Eleven silicone keys need one mat that returns them and keeps hose water (IP65) off the electronics.

Datum: panel centre; z = 0 on the rigid plate behind the mat, millimetres.

- Keys: Ø14 at x ±14, ±42, ±70, y −54; Ø12 at (±31.5,−17.5), (69.3,38.4), (77.3,24.4), (69.3,10.4).
- Key backs (Ø15 and Ø13 over their collars) rest at z 2.65 and travel 0.8 toward the plate. Ø5.6 stems pass through the mat.
- The press should need 2 to 3.5 N and snap.
- Rigid rings, from 1.8 to 2.8 outside each key's edge, press down to z 1.55. The last three keys listed share one ring, open 6 wide between neighbours.
- Ø6.2 bosses: y −54 at x 0, ±28, ±56, ±84; (±31.5,−31), (43.5,−11.5), (−19.5,−11.5), (58,17). Post Ø2.6 at (69.3,−3.5).

The mat may be joined to the keys for good. Yearly need: 5,000.

Silicone of 40 Shore A is compression moulded straight on to the finished keys, so water finds no joint between key and mat.

The base is 2 mm thick. The rings squeeze it by 0.45 mm, or 22%, and it runs 1 mm beyond them. Strips 12 mm wide link the pads, and holes over the bosses and the post place the mat.

Round each key a conical web rises 1.1 mm over 1.2 mm. It is 0.5 mm high in section, about 0.37 mm square to its slope, and buckles with a snap. I estimate 2.4 to 2.9 N, to be tested. The web is moulded 0.45 mm taller than the space behind the key. But the rings sink its root by up to 0.45 mm, and if it sinks that far, nothing is left to push at rest (1.55 + 1.1 = 2.65). The push at rest is to be tested too.

The hub cured to the key is 1.35 mm thick and stays 0.5 mm off the plate at full travel. Its 7 mm bore clears the stem by 0.7 mm a side.

The part in build123d (millimetres):

```python
"""Key mat."""

from build123d import *

DISPLAY_Y = 24.4
LARGE = 14
SMALL = 12
KEY_PITCH = 28
KEY_ROW = -54
PAGE_X, PAGE_Y = 31.5, -17.5
MENU_X, MENU_STAGGER, MENU_PITCH = 73.3, 4, 14
ROW_KEYS = [(KEY_PITCH * (i - 2.5), KEY_ROW) for i in range(6)]
PAGE_KEYS = [(side * PAGE_X, PAGE_Y) for side in (-1, 1)]
MENU_KEYS = [(MENU_X + dx * MENU_STAGGER, DISPLAY_Y + dy * MENU_PITCH) for dx, dy in ((-1, 1), (1, 0), (-1, -1))]
KEYS = ROW_KEYS + PAGE_KEYS + MENU_KEYS
KEY_SIZES = {LARGE: ROW_KEYS, SMALL: PAGE_KEYS + MENU_KEYS}
MAT_T = 2
MAT_ARM = 12
HUB_T = 1.35
HUB_BORE = 7
WEB_RISE = 1.1
WEB_H = 0.5
HUB_OUT = 0.6
SEAL_IN = 1.8
MAT_OUT = 3.8
MAT_ARMS = PAGE_KEYS + MENU_KEYS[-1:]
POST_D, POST_AT = 2.6, (MENU_X - MENU_STAGGER, -3.5)
ROW_SCREWS = [(i * KEY_PITCH, KEY_ROW) for i in range(-3, 4)]  # screws near every key keep the mat squeezed
PAGE_SCREWS = [(x + dx, y + dy) for dx, dy in ((0, -13.5), (12, 6)) for x, y in PAGE_KEYS]
MENU_SCREWS = [(83, 42), (83, 7), (58, 17)]
TOP_SCREWS = [(x, 54.8) for x in (-84, -60, -9, 29, 84)]  # beyond the mat
BOARD_SCREWS = ROW_SCREWS + PAGE_SCREWS + MENU_SCREWS + TOP_SCREWS
BOSS_D = 6.2
level = Plane.XY.offset


def key_circles(grow, mode=Mode.ADD):
    for d, places in KEY_SIZES.items():
        with Locations(places):
            Circle(d / 2 + grow, mode=mode)


def keypad_outline(grow, play):
    """A pad round each key and strips that link them, with holes for the bosses and the post."""
    with BuildSketch() as outline:
        key_circles(grow)
        with Locations((0, KEY_ROW)):
            Rectangle(5 * KEY_PITCH, MAT_ARM)
        for x, y in MAT_ARMS:
            with Locations((x, (y + KEY_ROW) / 2)):
                Rectangle(MAT_ARM, y - KEY_ROW)
        with Locations(POST_AT):
            Circle(POST_D / 2 + play, mode=Mode.SUBTRACT)
        with Locations(BOARD_SCREWS):
            Circle(BOSS_D / 2 + play, mode=Mode.SUBTRACT)
    return outline.sketch


def dome(d, inset=0):
    """The solid outside of a key's conical web or, lower down, its hollow."""
    hub, foot = d / 2 + HUB_OUT, d / 2 + SEAL_IN
    with BuildPart(mode=Mode.PRIVATE) as cone:
        with BuildSketch(Plane.XZ):
            Polygon((0, 0), (foot, 0), (foot, MAT_T - inset), (hub, MAT_T + WEB_RISE - inset), (0, MAT_T + WEB_RISE - inset), align=None)
        revolve(axis=Axis.Z)
    return [Pos(at) * cone.part for at in KEY_SIZES[d]]


outline = keypad_outline(MAT_OUT, 0)
with BuildPart() as mat:
    extrude(outline, MAT_T)
    for d in KEY_SIZES:
        add(dome(d))
        add(dome(d, WEB_H), mode=Mode.SUBTRACT)
    with BuildSketch(level(MAT_T + WEB_RISE)):  # hubs, cured on to the backs of the keys
        key_circles(HUB_OUT)
    extrude(amount=-HUB_T)
    with Locations(KEYS):
        Hole(HUB_BORE / 2)

result = mat.part
```
